Between the flat end of an air motor's body and each of its end plates, a static seal must hold oiled air at 7 bar and up to 80 °C, and at the same time set the chamber's length: the body is 24 mm long, the rotor 24.025 mm, and the rotor needs 0.075 mm of end play in total with one seal at each end. About the axis of the 73 mm chamber, the joint is crossed by six M5 screws at 43 mm radius, every 60° from 0°, each clamping with about 9 kN, and by two 5 mm dowels at 44.5 mm radius, at 200° and 340°. Vanes sweep the chamber right up to its wall, the plates are about 100 mm across, and 6,000 seals are used a year.

The thickness follows from the end play: (24.025 + 0.075 − 24) / 2 = 0.05 mm. A soft gasket would settle by an unknown part of that, so the seal is polyester film, which is sold in this thickness and hardly yields between ground faces.

It is die cut in one stroke as a flat ring, 99 mm outside, so that it stays inside the plates' rims. All eight holes are 5.5 mm, for screws and dowels alike. On the 5 mm dowels the film can drift 0.25 mm. Its bore is therefore 74 mm, 0.5 mm back from the chamber wall all round, and its edge cannot reach the vanes.

Between that bore and the screw holes 3.25 mm of film remains as the sealing web.

The model, in CadQuery:

```python
"""Shim."""

from math import cos, radians, sin
import cadquery as cq

BORE_D = 73
SCREW_R, SCREW_ANGLES = 43, range(0, 360, 60)
SCREW_CLEAR = 5.5
DOWEL_R, DOWEL_ANGLES = 44.5, (200, 340)
SHIM_T, SHIM_D, SHIM_BORE = 0.05, 99, BORE_D + 1  # the film stays out of the bore however it lies on the screws


def polar(r, angles, y=0):
    return [(r * cos(radians(a)), y + r * sin(radians(a))) for a in angles]


result = (
    cq.Workplane("XY")
    .circle(SHIM_D / 2)
    .circle(SHIM_BORE / 2)
    .pushPoints(polar(SCREW_R, SCREW_ANGLES) + polar(DOWEL_R, DOWEL_ANGLES))
    .circle(SCREW_CLEAR / 2)
    .extrude(SHIM_T)
)
```
